At the open end of an actuator's tube, something has to keep the rod wiper and the plastic rod guide from being dragged out. The guide's front face is the datum. An O-ring of 1.5 mm cord lies round the guide's front end, against the tube; its groove is open toward you, and your part must close it. The tube around it has a 48 mm bore and stands 3 mm past that face. The last 1.5 mm will be rolled inward to 44 mm over your part.

The wiper lies flush in the guide. Its rim is 38.1 mm across, and its soft lip, 32.4 mm across at the root, sticks out 2.5 mm toward you around a 28.5 mm rod. Friction drags outward with up to 50 N. A worn wiper must fold out past your part without opening the rolled edge. Rain and dust; 20,000 pieces yearly.

A flat ring does all of this. It is 1.5 mm thick, which fills the room between guide and rolled edge, so nothing rattles.

The outside is 47.8 mm: it drops into the 48 mm bore and lies 1.9 mm under the rolled edge. It also closes the O-ring's groove: even pushed to one side, the ring leaves a gap of only 0.2 mm, too narrow for the cord. The 33 mm hole is set by the wiper. It clears the root of the lip by 0.3 mm all round yet covers 2.5 mm of the rim. That holds the wiper against 50 N, while the soft wiper can still be folded and pulled through. The rod has more than 2 mm of air.

Mild steel DC01 is strong enough and cheap to blank. A compound die cuts hole and outside together, and the ring is then tumbled, zinc-plated 8 µm thick and passivated black. Phosphate alone is porous and would soon rust in the rain.

The part in CadQuery (millimetres):

```python
"""End washer."""

import cadquery as cq

MOUTH_D = 48
END_WASHER_BORE, END_WASHER_T = 33, 1.5

bore = END_WASHER_BORE
outside = MOUTH_D - 0.2
length = END_WASHER_T

result = cq.Workplane("XY").circle(outside / 2).circle(bore / 2).extrude(length)
```
